The fan of a robot vacuum cleaner turns at 12,000 rpm in a scroll on the chassis floor. This cover closes the scroll from above, carries the 60 g motor and lets air in round it. Datum: robot centre and floor, y rearward.

The scroll's 1.8 mm wall ends at z = 23 and runs 33 to 42.5 mm from the fan's axis at (0, 80); its outlet, x -23 to 42.5, runs back to the rear wall, 139.7 mm from centre. The impeller is 60 mm across with a 42 mm eye, and its top is at z = 22.2. The motor stands shaft down: can 27.7 mm, boss 10 mm, two M2.5 threads 3 mm deep at 8 mm either side of the axis. Bosses for 2.9 mm screws stand at (±47, 62) and (0, 128). An air hood stands on top, x ±37, y 32 to 107.5. 50,000 a year.

One flat ABS plate, 2 mm thick, closes the scroll, carries the motor and gives the hood its footing. It lies directly on the scroll's wall and clears the impeller by 0.8 mm. A small gap matters here, as air leaks back through it to the eye.

The 42 mm eye is open except for the motor's round seat, 28.7 mm across, on four 3 mm spokes. That leaves about 660 mm² for the air.

The seat is raised by 0.4 mm. A 10.1 mm hole centres the motor by its boss, and two 2.8 mm holes pass its screws. Through 2.4 mm of plastic, a 5 mm screw enters the motor by 2.6 mm, short of the 3 mm depth.

Ears reach out to the two side screws, and the third screw holds the plate over the outlet. All features face up or down, so the injection mould is a plain two-part one.

The model, in build123d:

```python
"""Fan cover."""

import math
from build123d import *

WALL = 2
CLEAR = 3.2
LOBE_R, HOLLOW_R, HOLLOW_AT, CORNER_R = 123, 250, 103, 6
RIM_OUT = 5.2
SHOULDER_FOOT, SHOULDER_TOP, BULGE = 36, 66.5, 19
UNDERSIDE, FLOOR = 9.5, 12  # the chassis floor
SEAM = 24
LID_HALF = [(0, -60, -39), (29, -20, 10), (65, 3, 30), (53, 25, 41), (22, 60, 8), (0, 80, -20)]
TUB_HALF = [(0, -60, -43.5), (29, -19.5, 5.5), (69, -2, 20), (83, 1.5, 6.5), (75.5, 16.3, -7.8), (56, 30, -6), (42, 54, 8), (22, 60, 3.5), (0, 80, -24.5)]
CRESCENT_HALF = [(0, 75, 37.5), (31, 57, 2), (25.5, 57, 3), (0, 86, -35.5)]
PORT_HALF = [(0, 75, 36), (24, 53, 4), (0, 86, -36)]  # clean-air outlet
FAN_Y = 80
SCROLL_TOP = 23
SCROLL_WALL = 1.8
VOLUTE = [(0, 79, 33.5), (3, 79, 36.5), (3, 82, 39.5), (32.5, 140, 10), (-16, 143, 7), (-16, 120, 7)]  # the rear wall ends it
HOOD_HALF = [(0, 75, 41), (27, 55, 8), (0, FAN_Y, 25.5)]
HOOD_SCREWS, COVER_SCREW = [(47, 62), (-47, 62)], (0, 128)
EYE_R = 21
FAN_MOTOR = dict(d=27.7, body=32.6, cap=5.5, tabs=3.5, shaft=2.3, shaft_l=12, boss=10, boss_h=2, screws=8, thread=2.5)  # 365 can
SIDES = (1, -1)


def sin(angle):
    return math.sin(math.radians(angle))


def cos(angle):
    return math.cos(math.radians(angle))


def tan(angle):
    return math.tan(math.radians(angle))


def both_sides(half):
    """A symmetric outline from its +x half."""
    return half + [(-x, y, r) for x, y, r in reversed(half) if x]


def pairs(points):
    return [(side * x, y) for x, y in points for side in SIDES]


def blend(first, second, r, side):
    """The circle of radius r that touches two others."""
    (x0, y0, r0), (x1, y1, r1) = first, second
    p, q, d = abs(r0 - r), abs(r1 - r), math.hypot(x1 - x0, y1 - y0)
    along = (p * p - q * q + d * d) / (2 * d)
    across = side * math.sqrt(p * p - along * along)
    return x0 + (along * (x1 - x0) - across * (y1 - y0)) / d, y0 + (along * (y1 - y0) + across * (x1 - x0)) / d, r


def arc_angles(outline):
    """For each circle: where the outline's normal points as it arrives, and how far it turns there."""
    normals = []
    for (x0, y0, r0), (x1, y1, r1) in zip(outline, outline[1:] + outline[:1]):
        lean = (r0 - r1) / math.hypot(x1 - x0, y1 - y0)
        normals.append(math.degrees(math.atan2(y1 - y0, x1 - x0) - math.acos(round(lean) if abs(abs(lean) - 1) < 1e-9 else lean)))
    return [(a, (b - a) % 360 if r > 0 else -((a - b) % 360)) for (_, _, r), a, b in zip(outline, normals[-1:] + normals, normals)]


def plan(outline, grow=0, z=0):
    """The outline as a face at height z, grown outward."""
    arcs = [[Vector(x + (r + grow) * cos(a + turn * k), y + (r + grow) * sin(a + turn * k), z) for k in (0, 0.5, 1)]
            for (x, y, r), (a, turn) in zip(outline, arc_angles(outline))]
    edges = []
    for arc, following in zip(arcs, arcs[1:] + arcs[:1]):
        edges.append(Edge.make_three_point_arc(*arc))
        if (arc[2] - following[0]).length > 1e-6:
            edges.append(Edge.make_line(arc[2], following[0]))
    return Face(Wire(edges))


class Round(BasePartObject):
    """A post or hole of diameter d at height start, narrowing by the draft toward end."""

    def __init__(self, d, start, end, draft=0, mode=Mode.ADD):
        base, high = Plane((0, 0, start), z_dir=(0, 0, end - start)), abs(end - start)
        super().__init__(Solid.make_cone(d / 2, d / 2 - high * tan(draft), high, base) if draft else Solid.make_cylinder(d / 2, high, base), mode=mode)


def flank(z, depth=0):
    """The point of the side wall at height z, at a depth under its surface."""
    if z <= SHOULDER_FOOT:
        return BULGE - depth + (SHOULDER_FOOT - z) * tan(1.2), z
    return BULGE - SHOULDER_R + math.sqrt((SHOULDER_R - depth) ** 2 - (z - SHOULDER_FOOT) ** 2), z


SHOULDER_R = ((SHOULDER_TOP - SHOULDER_FOOT) ** 2 + (BULGE - RIM_OUT) ** 2) / (2 * (BULGE - RIM_OUT))
LOBE = (0, 0, LOBE_R)
HOLLOWS = [((HOLLOW_AT + HOLLOW_R) * cos(a), (HOLLOW_AT + HOLLOW_R) * sin(a), -HOLLOW_R) for a in (30, 150, 270)]
BODY = [c for hollow in HOLLOWS for c in (blend(LOBE, hollow, CORNER_R, -1), hollow, blend(LOBE, hollow, CORNER_R, 1), LOBE)]
LID, TUB, CRESCENT, PORT, HOOD = map(both_sides, (LID_HALF, TUB_HALF, CRESCENT_HALF, PORT_HALF, HOOD_HALF))
COVER_TOP = SCROLL_TOP + WALL
FAN_SEAT = COVER_TOP + 0.4


def screw_ears(screws):
    """Tabs that reach from the fan's axis to its screws."""
    return [plan([(x, y, 4.5), (0, FAN_Y, 14)]) for x, y in screws]


with BuildPart() as cover:
    with BuildSketch(Plane.XY.offset(SCROLL_TOP)):
        add([plan(VOLUTE[:-1], SCROLL_WALL), plan(HOOD, WALL), *screw_ears(HOOD_SCREWS)])
        add(plan(BODY, flank(SEAM, FLOOR - UNDERSIDE + 0.2)[0]), mode=Mode.INTERSECT)
        with Locations(*HOOD_SCREWS, COVER_SCREW):
            Circle(CLEAR / 2, mode=Mode.SUBTRACT)
        with Locations((0, FAN_Y)):
            Circle(EYE_R, mode=Mode.SUBTRACT)
            Circle(FAN_MOTOR["d"] / 2 + 0.5)  # motor seat on four spokes
            Rectangle(2 * EYE_R + 2, 3, rotation=45)
            Rectangle(2 * EYE_R + 2, 3, rotation=-45)
    extrude(amount=WALL)
    with Locations((0, FAN_Y)):
        Round(FAN_MOTOR["d"] - 2, COVER_TOP, FAN_SEAT)
        Round(FAN_MOTOR["boss"] + 0.1, SCROLL_TOP, FAN_SEAT, mode=Mode.SUBTRACT)
    with Locations(*pairs([(FAN_MOTOR["screws"], FAN_Y)])):
        Round(2.8, SCROLL_TOP, FAN_SEAT, mode=Mode.SUBTRACT)

result = cover.part
```
